In a female fibre plug a spring presses the ferrule forward. This piece stands between the two and moves with them. Sizes are in mm behind the ferrule's rear face.
- Ferrule: rear face 7 x 3, with two Ø0.7 holes at 4.6 pitch, 8 deep. The mate's pins need 5.5 of that depth from the front.
- A soft guide, 3.42 x 1.6, lies flush in the ferrule's rear and must not come out.
- A fibre ribbon 3.0 x 0.32 passes through the middle.
- The spring is Ø4.9 outside and 3.8 inside; its first coil sits at 3.0, centred, with up to 10.7 N.
- A splice protector fixed to the ribbon starts at 3.5.
- Two fixed arms at 3.7 must stop the piece after 1.3 of travel. Between them is a round space Ø6.
- The surrounding bore is 7.2 x 3.2, joined from 2.2 on by a round bore Ø5.0.
- Quantity: 100,000 a year.

The load is small but steady, and the seats must stay flat, so the piece is PBT-GF30, moulded with a straight pull. Its plate matches the ferrule's 7 x 3 mm face and is 2.4 mm long. The arms at 3.7 mm therefore meet it after 1.3 mm.

A round seat of 4.8 mm, 0.6 high, carries the spring at 3.0 mm and passes between the arms. A 3.7 mm spigot centres the coil. It stands only above and below the ribbon and ends at 3.5 mm, where the splice protector begins.

The window is 3.3 x 1.2 mm. It clears the ribbon but is smaller than the soft guide, which stays shut in. Two pegs, 0.55 mm across and 0.8 long, enter the ferrule's holes loosely and keep the plate in place. They leave 7.2 mm of hole for the mate's pins.

The model, in CadQuery:

```python
"""Pin keeper. The cable leaves toward +x, and the ferrule's rear face is at x = -1."""

import cadquery as cq

DRAFT = 0.5
FACE_X = -9
FERRULE_L = 8
PIN_PITCH = 4.6
FLANGE_W = 7
FLANGE_T = 3
FERRULE_END = FACE_X + FERRULE_L
KEEPER_L, KEEPER_HOLE_W, KEEPER_HOLE_T = 2.4, 3.3, 1.2
SEAT_D, SEAT_L, SPIGOT_D, SPIGOT_L = 4.8, 0.6, 3.7, 0.5  # they seat and centre the main spring
PEG_D, PEG_L = 0.55, 0.8
KEEPER_END = FERRULE_END + KEEPER_L
SEAT_END = KEEPER_END + SEAT_L


def across(x, way=1):
    """The workplane square to the axis at x, facing the cable (1) or the nose (-1)."""
    return cq.Workplane(cq.Plane(origin=(x, 0, 0), xDir=(0, 1, 0), normal=(way, 0, 0)))


flange = across(KEEPER_END, -1).rect(FLANGE_W, FLANGE_T).extrude(KEEPER_L, taper=DRAFT)
seat = across(KEEPER_END).circle(SEAT_D / 2).extrude(SEAT_L)

# the spigot stands above and below the ribbon
spigot = (
    across(SEAT_END)
    .circle(SPIGOT_D / 2)
    .extrude(SPIGOT_L)
    .cut(across(SEAT_END).rect(SEAT_D, KEEPER_HOLE_T).extrude(SPIGOT_L))
)

hole = (
    across(SEAT_END, -1)
    .rect(KEEPER_HOLE_W, KEEPER_HOLE_T)
    .extrude(SEAT_END - FERRULE_END, taper=DRAFT)
)

# short pegs where a male plug has its pins
pegs = (
    across(FERRULE_END, -1)
    .rarray(PIN_PITCH, 1, 2, 1)
    .circle(PEG_D / 2)
    .extrude(PEG_L)
)

result = flange.union(seat).union(spigot).cut(hole).union(pegs)
```
